- A wheel stands up through a notch in a robot's base plate, among cables that run inboard of it and behind it. This part keeps them off the tyre. The robot's cloth skirt hangs outside a stiff shell, which keeps it away from the wheel.
- Datum: the plate's top face, the robot's centre plane and the wheel's axis, which runs 28 mm below that face.
- Tyre: 150 mm diameter, from 144 to 176 mm out from the centre plane.
- Notch: starts 140 mm out, is 156 mm long, centred on the axis, and open outward.
- Fixing points in the plate: two M4 threads 129 mm out, 58 mm ahead of the axis and 58 mm behind it. Screws go in from above.
- No load beyond a hand or a cable resting on it. Dry, indoors, up to 40 C.
- 24 a year, two in each robot.

This is a hood with almost no load, made 24 times a year, so it is printed in PETG and needs no tool.

It is the upper part of a drum round the wheel's axis. The inside radius is 81 mm, 6 mm clear of the tyre, and the inner side wall begins 4 mm from the tyre's flank. Walls are 2.4 mm. The hood runs out to 176 mm, level with the tyre's outer side, and stays open there. It rises 55 mm above the plate.

Two ears, 18 mm square and 4 mm thick, stand on the inboard side where the M4 threads are. Everything ends in one flat plane at the plate, which is also the face it is printed on.

The model, in FreeCAD:

```python
"""Wheel guard."""

import math

import FreeCAD as App
import Part
from FreeCAD import Vector

PLATE_T = 3.04
WALL = 2.4  # printed walls
CLEAR = {3: 3.4, 4: 4.5, 5: 5.5, 6: 6.6, 8: 9, 10: 11}  # ISO 273 medium
SIDES = (1, -1)  # behind the wheel's axis, then ahead of it
BASE_Z = 100
BASE_TOP = BASE_Z + PLATE_T
WHEEL_D = 150
WHEEL_W = 32
TRACK = 320
AXLE_Z, WHEEL_X = WHEEL_D / 2, TRACK / 2
WHEEL_ROOM = 4
GUARD_R, GUARD_SCREW, GUARD_EAR, GUARD_FOOT = 81, (129, 58), 18, 4


def segment(r, x0, x1):
    """The part above z = 0 of a rod about the wheel's axis."""
    axis_z = AXLE_Z - BASE_TOP
    y = math.sqrt(r**2 - axis_z**2)
    start, end = Vector(x0, -y, 0), Vector(x0, y, 0)
    arc = Part.Arc(start, Vector(x0, 0, axis_z + r), end).toShape()
    chord = Part.LineSegment(end, start).toShape()
    return Part.Face(Part.Wire([arc, chord])).extrude(Vector(x1 - x0, 0, 0))


inner, outer = WHEEL_X - WHEEL_W / 2 - WHEEL_ROOM, WHEEL_X + WHEEL_W / 2
guard = segment(GUARD_R + WALL, inner - WALL, outer)
guard = guard.cut(segment(GUARD_R, inner, outer))

ears = []
for s in SIDES:
    x, y = GUARD_SCREW[0], s * GUARD_SCREW[1]
    ear = Part.makeBox(GUARD_EAR, GUARD_EAR, GUARD_FOOT,
                       Vector(x - GUARD_EAR / 2, y - GUARD_EAR / 2, 0))
    ears.append(ear.cut(Part.makeCylinder(CLEAR[4] / 2, GUARD_FOOT, Vector(x, y, 0))))

result = guard.multiFuse(ears).removeSplitter()
Part.show(result)
```
